Two of these close a robot's belly, front and rear, over the 3 mm trunk plates. Across the rear one hang the legs' two supply cables, 7 mm thick, and the inertial sensor's, 4 mm thick, which slide on it whenever the waist turns.

Heights are from the lower screws, x from the middle.
- M4 threads in the plate: x ±48 at 0, x ±62 at 138.
- On the rear, a clip for each supply cable is held down by the upper screws, on the guard's outside.
- The plate's edge is sharp: 70 mm from the middle at -36, 82 at 108, then 0.48 mm further out for each mm up. The cables must not reach it between -5 and 160.
- The chest's guard begins at 184. The pelvis, over which the trunk turns, ends at -37.
- The trunk takes in cooling air here.
- A shirt lies over it all. Make 20 a year, the same for front and rear.

Cables that slide need a smooth, rounded surface and no edge within reach. The guard is a shallow tray, 15 mm deep, with its rim rounded to 11 mm. It is sintered in PA12, which needs no mould and gives the same piece for front and rear.

Its outline runs about 2.5 mm outside the plate's. Along both sides the 1.6 mm wall carries on 3 mm past the plate's face, from -6 to 162, and so covers the sharp edge over its full thickness.

The upper screws stand on solid posts as deep as the tray. A clip can thus be screwed down hard on the outside, and its pull goes through the post to the plate without bending the wall. The lower screws are sunk in hollow posts, out of the cables' way.

Nine slots of 3 by 59 mm admit air. The tray ends 20 mm below the lower screws, 17 mm clear of the pelvis.

The cables also slide over the edges of the slots, of the lower screws' 9 mm holes and of the side walls' free ends. Left sharp, these would chafe the jackets, so all are rounded to 1 mm on the outside. The upper screws' holes stay sharp, as heads and clips cover them.

The sensor's cable could sink right into a slot of 4 mm, its own thickness. Slots of 3 by 59 mm give the air the same area as 4 by 44 mm. Their rounded mouths are 5 mm wide, and a 4 mm cable that lies along one sinks in by only 1.3 mm, so that its middle stays outside.

Sintered PA12 is grainy, so the guard is smoothed with vapour after sintering.

The model, in build123d:

```python
"""Belly guard, drawn as the front one: -y points outward, and the trunk plate's face is at y = -57. The lower screws are at z = 162."""

from dataclasses import dataclass, replace
from math import radians, tan
from build123d import *

PITCH = {3: 0.5, 4: 0.7, 5: 0.8, 6: 1.0, 10: 1.5}
CLEARANCE = {3: 3.4, 4: 4.5, 5: 5.5, 6: 6.6, 10: 11}
COUNTERBORE = {3: 6.5, 4: 7.5, 5: 9, 6: 10.5}
DRILL_POINT = tan(radians(31)) / 2  # per mm of diameter
DOWN = (Align.CENTER, Align.CENTER, Align.MAX)
Y = Vector(0, 1, 0)


def frame(origin, z, x=None):
    return Location(Plane(origin=origin, x_dir=x, z_dir=z))


def facing(way, points):
    return [frame(point, way) for point in points]


def at_y(y):
    """Sketch plane with x across and z up."""
    return Plane.XZ.offset(-y)


def polygon(plane, corners):
    return plane * Face(Wire.make_polygon(corners))


def window(plane, corners, radius=6):
    face = Face(Wire.make_polygon(corners))
    return plane * face.fillet_2d(radius, face.vertices())


def box_corners(u0, v0, u1, v1):
    return [(u0, v0), (u1, v0), (u1, v1), (u0, v1)]


def both_ways(half):
    """An outline that is symmetric about u = 0, from its right half, bottom to top."""
    return half + [(-u, *rest) for u, *rest in reversed(half) if u]


def bore(places, diameter, depth):
    """Flat-bottomed holes, down each place's -z."""
    with Locations(*places):
        Cylinder(diameter / 2, depth, align=DOWN, mode=Mode.SUBTRACT)


def drill(places, diameter, depth):
    """Blind holes that end in the point of a 118 degree drill."""
    bore(places, diameter, depth)
    with Locations(*[p * Pos(0, 0, -depth) for p in places]):
        Cone(0, diameter / 2, diameter * DRILL_POINT, align=DOWN, mode=Mode.SUBTRACT)


def cut(faces, way, depth):
    extrude(faces, depth, dir=way, mode=Mode.SUBTRACT)


@dataclass(frozen=True)
class Screws:
    """Like screws. Each place lies on the outer face of the piece that they pass through, with z pointing out; their heads are sunk by sink."""
    d: int
    length: int
    thick: float
    sink: float
    places: list
    head: str = "Cap"

    name = property(lambda s: f"{s.head} screw M{s.d}x{s.length}")
    seats = property(lambda s: [p * Pos(0, 0, -s.sink) for p in s.places])
    mouths = property(lambda s: [p * Pos(0, 0, -s.thick) for p in s.places])
    engaged = property(lambda s: s.length + s.sink - s.thick)

    def at(self, place):
        return replace(self, places=[place * p for p in self.places])

    def clear(self):
        bore([p * Pos(0, 0, 1) for p in self.places], CLEARANCE[self.d], self.thick + 1)
        if self.sink:
            bore([p * Pos(0, 0, 1) for p in self.places], COUNTERBORE[self.d] + (self.head == "Button"), self.sink + 1)

    def tap(self, through=0):
        """The threads, blind or through a wall of that thickness."""
        depth = through or round(self.engaged + 2 * PITCH[self.d], 1)
        if not through:
            drill(self.mouths, self.d - PITCH[self.d], depth + 2 * PITCH[self.d])
        bore(self.mouths, self.d, depth)


TRUNK_Y, TRUNK_PLATE = 54, 3
BEAM_X = 191
BELLY_BULGE = 15
GUARD_WALL = 1.6
VENT, VENT_XS = (3, 59), range(-36, 37, 9)  # air comes in at the hem and through the guards, and leaves at the neck; narrower than the thinnest cable
TRUNK_FRONT = -TRUNK_Y - TRUNK_PLATE
BELLY_SCREWS = Screws(4, 8, 4, 0, facing(-Y, [(s * 48, TRUNK_FRONT - 4, 162) for s in (-1, 1)]), "Button")
BELLY_TOP_SCREWS = Screws(4, 20, BELLY_BULGE, 0, facing(-Y, [(s * 62, TRUNK_FRONT - BELLY_BULGE, 300) for s in (-1, 1)]), "Button")


def guard(half, corner, patterns, bulge, vent_z):
    """A crowned tray on a trunk plate, with a row of air slots."""
    with BuildPart() as outline:
        extrude(window(at_y(TRUNK_FRONT), both_ways(half), corner), bulge, dir=-Y)
        fillet(outline.faces().sort_by(Axis.Y)[0].edges(), bulge - 4)
    with BuildPart() as room:
        extrude(offset(window(at_y(TRUNK_FRONT), both_ways(half), corner), -GUARD_WALL, mode=Mode.PRIVATE), bulge - GUARD_WALL, dir=-Y)
        fillet(room.faces().sort_by(Axis.Y)[0].edges(), bulge - 4 - GUARD_WALL)
    with BuildPart() as tray:
        add(outline.part)
        add(room.part.cut(*[p * Solid.make_cylinder(6, bulge) for screws in patterns for p in screws.mouths]), mode=Mode.SUBTRACT)
        for screws in patterns:
            bore(screws.places, 5, screws.thick)  # wide, as a print strays
            bore([p * Pos(0, 0, bulge) for p in screws.places], 9, bulge)
        cut([window(at_y(TRUNK_FRONT), box_corners(x - VENT[0] / 2, vent_z, x + VENT[0] / 2, vent_z + VENT[1]), 1) for x in VENT_XS], -Y, bulge)
    return tray.part


BELLY_OUTLINE, BELLY_CORNER, BELLY_VENT_Z = [(74, 142), (84.5, 269), (121, 345)], 12, 186  # 2.5 outside the plate's edge
SKIRT_ZS = (156, 324)  # between these the belly guard's wall runs on over that edge, so that no cable can touch it
EDGE = 1  # rounding of the outer edges that the cables slide over; the print is then smoothed with vapour

rim = window(at_y(TRUNK_FRONT), both_ways(BELLY_OUTLINE), BELLY_CORNER)
with BuildPart() as skirt:  # rounded as a solid slab, then hollowed to the two side walls
    extrude(rim, TRUNK_PLATE, dir=Y)
    extrude(polygon(at_y(TRUNK_FRONT), box_corners(-BEAM_X, SKIRT_ZS[0], BEAM_X, SKIRT_ZS[1])), TRUNK_PLATE, dir=Y, mode=Mode.INTERSECT)
    ends = skirt.edges().filter_by(Axis.Y).group_by(Axis.Z)
    fillet([*ends[0], *ends[-1]], 2 * EDGE)
    fillet(skirt.faces().sort_by(Axis.Y)[-1].edges(), EDGE)
    cut(offset(rim, -GUARD_WALL, mode=Mode.PRIVATE), Y, TRUNK_PLATE)
with BuildPart() as belly:
    add(guard(BELLY_OUTLINE, BELLY_CORNER, [BELLY_SCREWS, BELLY_TOP_SCREWS], BELLY_BULGE, BELLY_VENT_Z))
    holes = belly.faces().sort_by(Axis.Y)[0].inner_wires()
    fillet([edge for hole in holes if hole.length > 20 for edge in hole.edges()], EDGE)  # not the upper screws' 5 mm holes, on which heads and clips bear
    add(skirt.part)

result = belly.part
```
